400 a year, for the suction tool of a packing robot: the piece that spreads two cups so that they lift a carton about 200 mm long.

It sits on a flat seat, 44 mm along the line of the cups and 34 mm across. From the seat's centre, four M4 threads lie at ±12 along and ±6 across. The cups' stems belong on the middle line at -42 and +120 mm. Each stem has an M8 x 1 thread, 8 mm long, under a hexagon of 12 mm across flats, and its air fitting comes out at the back.

Each cup pulls with at most 11 N, square to the seat. The cups should not sag visibly against each other. Cardboard dust, now and then a damp cloth.

A straight flat bar is all that the two stems and the seat need, so it is laser-cut from 6061 plate, then drilled, tapped and tumbled. Bare aluminium stands the damp cloth.

The stems screw straight into the bar. Their thread is 8 mm long, so the bar is 8 mm thick and needs no nuts. It is 25 mm wide, which leaves 6.5 mm beside the hexagons.

The far cup overhangs the seat by 120 - 22 = 98 mm. At 11 N that is 1.1 N m on a section of 25 x 8 mm, about 4 MPa, and the bar bends some 0.05 mm, which nobody will see.

The bar runs from -54 to +150 mm, 204 in all, with corners rounded to 4 mm. Four plain 4.5 mm holes take the screws into the seat.

The model, in build123d:

```python
"""Long cup bar."""

from collections import namedtuple
from build123d import *

PITCH = {3: 0.5, 4: 0.7, 5: 0.8, 6: 1, 8: 1.25, 10: 1.5}
CLEAR = {3: 3.4, 4: 4.5, 5: 5.5, 6: 6.6, 10: 11}
POINT = 0.3  # a drill's point, in diameters
Holes = namedtuple("Holes", "plane spots d depth kind head pitch", defaults=("drill", None, None))


def top(z, x=0, y=0):
    return Plane((x, y, z), (1, 0, 0), (0, 0, 1))


def corners(x, y):
    return [(x, y), (-x, y), (-x, -y), (x, -y)]


UNION_M, UNION_PITCH = 8, 1
Bar = namedtuple("Bar", "start end width t screws stems")
LOW_BAR_SIZE = Bar(-54, 150, 25, 8, corners(12, 6), [(-42, 0), (120, 0)])


def hole_shape(h):
    """One hole as its tools leave it. Threads are plain, at the major diameter."""
    pitch = h.pitch or PITCH.get(h.d)
    pilot, deep = (h.d - pitch, h.depth + 2 * pitch) if h.kind == "tap" else (h.d - 0.2, h.depth + 1) if h.kind == "ream" else (h.d, h.depth)
    mouth = [(h.d / 2, 0)]
    if h.kind == "sink":
        mouth = [(h.head[0] / 2, 0), (h.d / 2, (h.d - h.head[0]) / 2)]
    elif h.head:
        mouth = [(h.head[0] / 2, 0), (h.head[0] / 2, -h.head[1]), (h.d / 2, -h.head[1])]
    foot = [(pilot / 2, -h.depth), (pilot / 2, -deep)] if deep > h.depth else []
    with BuildPart() as hole:
        with BuildSketch(Plane.XZ):
            Polygon((0, 0), *mouth, (h.d / 2, -h.depth), *foot, (0, -deep - POINT * pilot), align=None)
        revolve(axis=Axis.Z)
    return hole.part


def spots_of(h, lift=0):
    return [h.plane.location * Pos(u, v, lift) for u, v in h.spots]


def drill(*groups):
    for h in groups:
        shape = hole_shape(h)
        with Locations(*spots_of(h)):
            add(shape, mode=Mode.SUBTRACT)


def bar_holes(b):
    return [Holes(top(b.t), b.screws, CLEAR[4], b.t + 1), Holes(top(b.t), b.stems, UNION_M, b.t + 2, "tap", None, UNION_PITCH)]


b = LOW_BAR_SIZE

with BuildPart() as bar:
    with BuildSketch():
        with Locations(((b.start + b.end) / 2, 0)):
            RectangleRounded(b.end - b.start, b.width, 4)
    extrude(amount=b.t)
    drill(*bar_holes(b))

result = bar.part
```
